Sun heats the left camera pod and dazzles its window. Design a shade for it, 100 a year.

The pod is a box 88 wide, 102 high and 100 long. From its middle, with x to the robot's right, y forward and z up:
- the front cover ends at y 53, the rear cover at y −53
- the window is 44 mm across, centred in the front
- M3 threads in the outer side, x −44, at z 30 and y −16 and 40
- M3 threads in the top, z 51, at x 22 and y −16 and 40
- spacers 4 mm long stand on all four

The pod tilts from 45° down to 90° up beside the camera head, which is 6.5 mm from its right-hand side, so stay within that side. The shade turns with the pod, in wind and rain, and hands will grab it. Air should pass under it.

The sun comes from above and from the open side, so one sheet covers the top and turns down over the outer side. The camera head shades the other.

It is 2 mm 5052-H32, which bends without cracking and stands weather under powder coat. Laser cutting and a single bend of 8 mm inside radius need no special tool. On the 4 mm spacers, air passes between shade and pod and carries heat away.

The top runs from y −54 to 130, 77 mm ahead of the front cover. With the pod level it keeps sun from straight ahead off the whole glass above atan(77 / 77) = 45°. Lower sun from ahead still gets in, and below atan(55 / 77) = 36° it lights more than half of the glass. From ahead on the right, higher sun gets in too, past the top's right edge, as the head ends just 3 mm ahead of the front cover: from 45° to the right, sun up to atan(55 / (20 × √2)) = 63° still reaches the glass's right edge. A top that ended at y 80, 27 mm ahead, would keep off only sun above atan(77 / 27) = 71°, and the sun mostly stands lower. From the window's centre the top's front edge stands 36° up, and that of the turned-down side atan(48 / 77) = 32° to the left. The camera must see no wider than that, so check its angle of view before the first sheet is cut. The top stops 2 mm short of the pod's right-hand side, clear of the head. Beside the pod the outer side drops 108 mm, to the pod's underside at z −51. If it ended just past its two screws, at z 16, the lower 67 mm of the pod's side would be open to sun from that side, and not only to low sun: the sheet's face is just 6 mm off the pod, so sun at 60° would still light the lowest 57 mm. Ahead of the front cover the side does end at z 16, so that the camera sees out below it. The sheet is 2 mm thick, so that hands don't bend it: 100 N on the top's front edge, 90 mm from the screws, gives 100 × 90 / (92 × 2² / 6) = 147 MPa, and 5052-H32 yields at 160 or more. A 1.5 mm sheet would reach 261 MPa and stay bent.

Free corners are rounded to 5 mm for the hands that grab it. Laser-cut edges could cut those hands, so the blank is tumbled to break them by 0.3 mm before it is bent and coated. Four 3.4 mm holes match the threads.

The part in build123d (millimetres):

```python
"""Left shade. The blank is tumbled before it is bent, which breaks its cut edges by 0.3."""

from build123d import *

POD_W = 88
POD_H = 102
SHADE_T, SHADE_GAP, SHADE_BEND, SHADE_DROP, SHADE_REAR, SHADE_FRONT = 2, 4, 8, 108, -54, 130
SHADE_SIDE_FRONT, SHADE_LIP = 54, 41  # ahead of the pod the side is only a lip, and the camera sees out below it
SHADE_SCREW_YS, SHADE_SCREW_Z = (-16, 40), 30
CLEAR = {3: 3.4, 4: 4.5, 5: 5.5, 6: 6.6, 8: 9}
DOWN = (Align.CENTER, Align.CENTER, Align.MAX)
X = Vector(1, 0, 0)
Z = Vector(0, 0, 1)


def facing(point, normal, x_dir=None):
    """A place whose z points along the normal."""
    return Plane(point, x_dir=x_dir, z_dir=normal).location


def outline(points, plane=Plane.XY, grow=0):
    """A sketch through corner points. A third number rounds that corner, or chamfers it if negative."""
    with BuildSketch() as sketch:
        Polygon(*[p[:2] for p in points], align=None)
        for u, v, size in (p for p in points if len(p) == 3):
            corner = sketch.vertices().sort_by_distance((u, v))[0]
            fillet(corner, size) if size > 0 else chamfer(corner, -size)
        if grow:
            offset(amount=grow, kind=Kind.INTERSECTION)
    return plane * sketch.sketch


def slab(points, plane, start, end, grow=0, mode=Mode.ADD):
    extrude(outline(points, plane.offset(start), grow), end - start, dir=plane.z_dir, mode=mode)


def drill(places, d, depth):
    """Holes that go down the z of each place."""
    with Locations(*places):
        Cylinder(d / 2, depth, align=DOWN, mode=Mode.SUBTRACT)


def sheet_section(points, t, r):
    """A bent strip: points run along its outside at (u, v), and the metal lies to their left."""
    ways = [(Vector(b) - Vector(a)).normalized() for a, b in zip(points, points[1:])]
    near, far = [], []
    for point, a, b in zip(points, [ways[0], *ways], [*ways, ways[-1]]):
        inner, left = Vector(point) + Z.cross(a + b) * (t / (1 + a.dot(b))), a.cross(b).Z
        near.append((*point, r + t * (left > 0)) if left else point)
        far.append((inner.X, inner.Y, r + t * (left < 0)) if left else (inner.X, inner.Y))
    return near + far[::-1]


def shade_screws(s):
    return [*(facing((s * POD_W / 2, y, SHADE_SCREW_Z), X * s) for y in SHADE_SCREW_YS), *(Pos(-s * POD_W / 4, y, POD_H / 2) for y in SHADE_SCREW_YS)]


def make_right_shade():
    side, top = POD_W / 2 + SHADE_GAP + SHADE_T, POD_H / 2 + SHADE_GAP + SHADE_T
    with BuildPart() as shade:
        slab(sheet_section([(side, top - SHADE_DROP), (side, top), (2 - POD_W / 2, top)], SHADE_T, SHADE_BEND), Plane.XZ, -SHADE_FRONT, -SHADE_REAR)
        low, lip = top - SHADE_DROP - 1, top - SHADE_LIP
        slab([(SHADE_SIDE_FRONT, low), (SHADE_FRONT + 1, low), (SHADE_FRONT + 1, lip), (SHADE_SIDE_FRONT, lip)], Plane.YZ, 0, side + 1, mode=Mode.SUBTRACT)
        levels = shade.edges().filter_by(Axis.X).group_by(Axis.Z)
        fillet([*levels[0], *levels[1]], 5)  # the side's corners and the lip's
        fillet(shade.edges().filter_by(Axis.Z).group_by(Axis.X)[0], 5)
        drill([place * Pos(0, 0, SHADE_GAP + SHADE_T) for place in shade_screws(1)], CLEAR[3], SHADE_T)
    return shade.part


with BuildPart() as shade:
    add(mirror(make_right_shade(), Plane.YZ, mode=Mode.PRIVATE))

result = shade.part
```
